Where two top rails of a drone's guard meet a post, one piece must join them and offer an M3 thread on top, for a tracking marker or a small bracket. All three members are carbon tube of 4 mm. With the datum where their axes cross, the rails run off along x and y and begin 4 mm out, and the post hangs down from 6.5 mm below. A net lies over the rails, its upper side 4.1 mm above the datum, and the marker should seat level with it. Hitting a wall can press about 70 N along a rail. The marker is changed now and then. The yearly need is twenty, for indoor use.

Three blind sockets at right angles and a thread from the fourth side make this a job for powder printing, in PA12.

The sockets are drilled to 4.2 mm after printing and the tubes bonded in, 12 mm deep for the rails and 13.5 mm for the post. Sleeves about 7 mm across leave 1.3 to 1.4 mm of wall. Since a knock tries to fold the corner, webs fill all three angles: 5 mm thick under each rail, 4 mm between the rails.

Nylon threads wear with changing, so a heat-set insert, M3 x 6, goes into the crown. Its 7 mm hole stops 3.6 mm above the post's socket, and the rail sockets stay 2 mm clear of it. The crown is 8 mm across at the top, 2 mm of wall round the insert, and ends 4.1 mm up, flush with the net.

The model, in FreeCAD:

```python
"""Top corner. Joins two top rails and a post; an insert in its crown takes a marker."""

import FreeCAD as App
import Part
from FreeCAD import Vector

TWINE = 0.6
SOCKET_R = 3.5
SOCKET_D, SOCKET_STOP, POST_STOP, LEAD_IN = 4.2, 4, 6.5, 0.3  # sockets, drilled to size after printing and bonded with epoxy
NET_R = SOCKET_R + TWINE
TOP_ARM = 16
TOP_LEG = 20
WEB = 5
INSERT_D = 4
INSERT_HOLE = 7
CROWN_H = 3.5
TOP_SOCKETS = [((TOP_ARM, 0, 0), (1, 0, 0), TOP_ARM - SOCKET_STOP), ((0, TOP_ARM, 0), (0, 1, 0), TOP_ARM - SOCKET_STOP), ((0, 0, -TOP_LEG), (0, 0, -1), TOP_LEG - POST_STOP)]
X, Y, Z = Vector(1, 0, 0), Vector(0, 1, 0), Vector(0, 0, 1)


def rod_socket(mouth, outward, depth, bore=SOCKET_D):
    """The room of one rod: a bore with a lead-in at its mouth."""
    start, inward = Vector(*mouth), Vector(*outward) * -1
    cylinder = Part.makeCylinder(bore / 2, depth, start, inward)
    return cylinder.fuse(Part.makeCone(bore / 2 + LEAD_IN, bore / 2, LEAD_IN, start, inward))


def web(points, u, v, normal, half):
    """A flat web with its outline along u and v, half its thickness to each side."""
    outline = [u * a + v * b - normal * half for a, b in points]
    face = Part.Face(Part.makePolygon(outline + outline[:1]))
    return face.extrude(normal * (2 * half))


post = Part.makeCylinder(SOCKET_R, NET_R + TOP_LEG, Vector(0, 0, -TOP_LEG))
pieces = [Part.makeCylinder(INSERT_D, CROWN_H, Vector(0, 0, NET_R - CROWN_H))]
for way, across in ((X, Y), (Y, X)):
    pieces.append(Part.makeCylinder(SOCKET_R - 0.1, TOP_ARM, Vector(0, 0, 0), way))
    side = [(0, 0), (0, -TOP_LEG + 1), (2, -TOP_LEG + 1), (TOP_ARM - 1, -2), (TOP_ARM - 1, 0)]
    pieces.append(web(side, across, Z, way, WEB / 2))
flat = [(0, 0), (TOP_ARM - 1, 0), (TOP_ARM - 1, 2), (2, TOP_ARM - 1), (0, TOP_ARM - 1)]
pieces.append(web(flat, X, Y, Z, WEB / 2 - 0.5))

corner = post
for piece in pieces:
    corner = corner.fuse(piece).removeSplitter()
for socket in TOP_SOCKETS:
    corner = corner.cut(rod_socket(*socket))
corner = corner.cut(Part.makeCylinder(INSERT_D / 2, INSERT_HOLE, Vector(0, 0, NET_R - INSERT_HOLE)))

result = corner.removeSplitter()
Part.show(result)
```
